A quadcopter's flight camera hangs between two metal plates. This part sits in the right-hand plate, holds one side of the camera, damps vibration and lets the pilot set the tilt.

- Datum: the camera's lower screw; x rearward, z up.
- The plate is 6 mm thick, and 2.5 mm at the opening, where a recess 3.5 mm deep is cut from outside. Its opening has corners (0.8, 8.7), (8.4, 6.1), (7.8, 2.7), (2.6, -2.2) and (-4.3, -2.2), radius 1.6. The recess leaves 1.2 mm round the opening's front edge.
- The camera's side lies 0.5 mm inside the plate's inner face and must not touch metal.
- The camera has two M2 threads, 5.6 mm apart; M2 x 6 cap screws come from outside.
- Tilt: 10 to 35° up, with firm ends. At zero tilt the upper screw stands straight above the lower.
- The 8.3 g camera sees 8 g of acceleration.
- 2,000 a year.

Damping and grip both point to a soft part, and TPU can be moulded in this shape with one parting.

A plug fills the plate's opening, 0.1 mm oversize all round so that it holds itself in. It reaches 0.6 past the plate's inner face, so it presses on the camera by 0.1 and keeps it off the metal. A 1 mm flange outside stops the plug from being pulled through; at the front edge it overlaps the plate by about 0.6, inside the recess.

The lower screw turns in a 2.2 mm hole. The upper one runs in a curved slot of 5.6 radius, whose ends stop it at 10° and 35°. Tightening that screw squeezes the TPU against the camera, and friction holds the tilt; the camera's load is only about 0.65 N. Two small vents pass through the plug.

The model, in CadQuery:

```python
"""Right camera insert. x runs rearward and z up; the brief's datum, the lower screw, stands at CAMERA_PIVOT, and y = 0 is midway between the plates."""

import math
import cadquery as cq

M2_CLEAR = 2.2
CAGE_GAP, CAGE_T, CAGE_WEB = 20, 6, 2.5  # between the plates; a plate's full thickness; its thickness at the opening
INSERT_OUTLINE = [(-73.2, 36.6), (-64.6, 33.6), (-65.4, 29.4), (-71, 23.9), (-79.3, 23.9)]
INSERT_PLUG = [(-73, 35.8), (-65.4, 33.2), (-66, 29.8), (-71.2, 24.9), (-78.1, 24.9)]
INSERT_FLANGE, INSERT_VENTS = 1, ((-67.9, 31.6), (-69.8, 29.2))
CAMERA_PIVOT = (-73.8, 27.1)
CAMERA_PITCH = 5.6
CAMERA_W = 19
CAMERA_TILTS = (10, 35)
GRIP = 0.1


def side_plane(y):
    """The x-z plane at y; it faces -y."""
    return cq.Workplane("XZ", origin=(0, y, 0))


def camera_screw(tilt):
    """Where the upper camera screw stands at that tilt, as (x, z)."""
    return CAMERA_PIVOT[0] + CAMERA_PITCH * math.sin(math.radians(tilt)), CAMERA_PIVOT[1] + CAMERA_PITCH * math.cos(math.radians(tilt))


def make_right_camera_insert():
    """The plug passes through the plate and presses on the camera."""
    shoulder = CAGE_GAP / 2 + CAGE_WEB
    low, high = CAMERA_TILTS

    plug = (
        side_plane(shoulder)
        .polyline(INSERT_PLUG)
        .close()
        .offset2D(GRIP, "intersection")
        .extrude((CAGE_GAP - CAMERA_W) / 2 + CAGE_WEB + GRIP)
        .edges("|Y")
        .fillet(1.6 + GRIP)
    )
    flange = (
        side_plane(shoulder)
        .polyline(INSERT_OUTLINE)
        .close()
        .extrude(-INSERT_FLANGE)
        .edges("|Y")
        .fillet(2.2)
        .faces(">Y")
        .edges()
        .chamfer(0.3)
    )

    # The pivot, the slot for the upper screw and two vents
    pivot = side_plane(shoulder).moveTo(*CAMERA_PIVOT).circle(M2_CLEAR / 2).extrude(CAGE_T, both=True)
    slot = (
        side_plane(shoulder)
        .moveTo(*camera_screw(low + 1))
        .threePointArc(camera_screw((low + high) / 2), camera_screw(high - 1))
        .offset2D(M2_CLEAR / 2)
        .extrude(CAGE_T, both=True)
    )
    vents = side_plane(shoulder).pushPoints(INSERT_VENTS).slot2D(2.6, 1, -30).extrude(CAGE_T, both=True)

    return plug.union(flange).cut(pivot).cut(slot).cut(vents)


result = make_right_camera_insert()
```
